Under each of the two lid hinges of a centrifuge stands a post that ties the hinge to the base plate; 6,000 are needed a year. Measured from the middle of the hinge's screws and from the base's top, the sheet deck's underside is 280 mm up, four M4 screws rise through post and deck at ±11 mm both ways, the hinge pin lies 21 mm to the rear, and the base has two M6 threads 3 mm toward the machine's middle and 15 mm to front and rear. A rotor burst lifts each pin with 9.1 kN (12 kN at each latch, 232 mm ahead of the rotor's axis, with the pins 306 mm behind it); an electronics tray begins 23 mm toward the middle, the case's rear flange is 28 mm behind, and all screws are reached from the rear.

A thin deck cannot hold a hinge against 9.1 kN, so the post carries the pull straight down to the base. It is a channel of 5 mm S500MC, 50 mm wide, laser cut, bent and zinc plated. Its web stands on the side away from the tray, and its open edges let a key reach every screw from behind.

The bent ends are the weak places. The pin sits 21 mm to the rear, beyond the bolts, so the foot's rear bolt draws (15 + 21) / 30 = 1.2 times the pull, 10.9 kN, if the deck holds none of the tilt. In S355, with the bolts 3 mm inward, that bolt's half of the foot would fold at 2 × (355 × 25 × 5² / 4) / 24.25 = 4.6 kN, where 24.25 mm is the distance from the web's middle to the bolt heads. The post would be sure of only 3.8 kN at the pin, not 9.1 kN.

So the sheet is S500MC, and the foot's holes lie 9 mm outward of the screws' middle, which leaves 12.5 mm from the web's middle to the heads. The rear half folds at 2 × (500 × 25 × 5² / 4) / 12.5 = 12.5 kN; in 4 mm sheet it would fold at 8 kN. The base's designer is asked to move the two M6 threads 12 mm outward, to the same places. The foot needs M6 x 16 cap screws of class 12.9, as prying loads the rear one with some 15 kN.

The top takes four M6 x 20 cap screws of class 12.9 in place of the M4 screws, in 6.6 mm holes and with nuts of class 12 on top of the hinge's plate. Their rear pair draws (11 + 21) / 22 = 1.45 times the pull, 13.2 kN, nearly all of it on the screw next to the web, and prying brings that to some 17 kN. An M4 breaks below 11 kN even in class 12.9, while the M6 holds 19 kN. The rear half of the top folds at 2 × (500 × 25 × 5² / 4) / 10.5 = 14.9 kN, so the post holds some 10 kN at the pin.

The designers of the deck and the hinge are asked for 6.6 mm holes at these four places, in the hinge's plate instead of M4 threads. An open spanner doesn't fit between the hinge's sides, so a flat bar 12 mm wide, slid between the nuts from the rear, keeps them from turning.

Two of the upper holes end 1.7 mm from the bend and the foot's two end 3.7 mm from it. Bending would pull them oval, so all four are drilled after it.

The part in OpenSCAD (millimetres):

```openscad
// Hinge upright. The origin lies below the middle of the hinge's screws, on the floor,
// 28 mm under the base's top; x runs away from the machine's middle, y to the rear.

$fn = 96;

FOOT_H = 16;
BASE_T = 12;
DECK = 310;
SHEET = 2;
FLOOR = FOOT_H + BASE_T;
LEG_W = 50;
HINGE_SCREWS = [for (x = [-11, 11], y = [-32, -10]) [x, y]];

// UPRIGHT_Y leads from the hinge's pin, where HINGE_SCREWS start too, to the screws' middle; the rest start there
UPRIGHT_Y = -21;
UPRIGHT_T = 5;
UPRIGHT_BEND = 8;
UPRIGHT_WEB = 29;
UPRIGHT_END = -19;
UPRIGHT_BOLTS = [[9, -15], [9, 15]];  // close to the web, so that the foot doesn't fold

eps = 0.01;

// Round holes through a sheet of thickness t that lies at z.
module holes(places, d, z, t) {
    for (p = places)
        translate([p[0], p[1], z - eps])
            cylinder(d = d, h = t + 2 * eps);
}

// A rectangle from corner to corner, with both corners on the +x side rounded.
module round_end(x0, x1, y0, y1, r) {
    hull() {
        translate([x0, y0])
            square([x1 - r - x0, y1 - y0]);
        for (y = [y0 + r, y1 - r])
            translate([x1 - r, y])
                circle(r);
    }
}

// A strip that stands on the base, with its web at x and both flanges bent back to end.
module channel(web, end, top, t, r) {
    rotate([90, 0, 0])
        linear_extrude(LEG_W, center = true)
            difference() {
                round_end(end, web, FLOOR, top, r + t);
                round_end(end - eps, web - t, FLOOR + t, top - t, r);
            }
}

difference() {
    channel(UPRIGHT_WEB, UPRIGHT_END, DECK - SHEET, UPRIGHT_T, UPRIGHT_BEND);
    holes(UPRIGHT_BOLTS, 6.6, FLOOR, UPRIGHT_T);
    translate([0, -UPRIGHT_Y, 0])
        holes(HINGE_SCREWS, 6.6, DECK - SHEET - UPRIGHT_T, UPRIGHT_T);
}
```
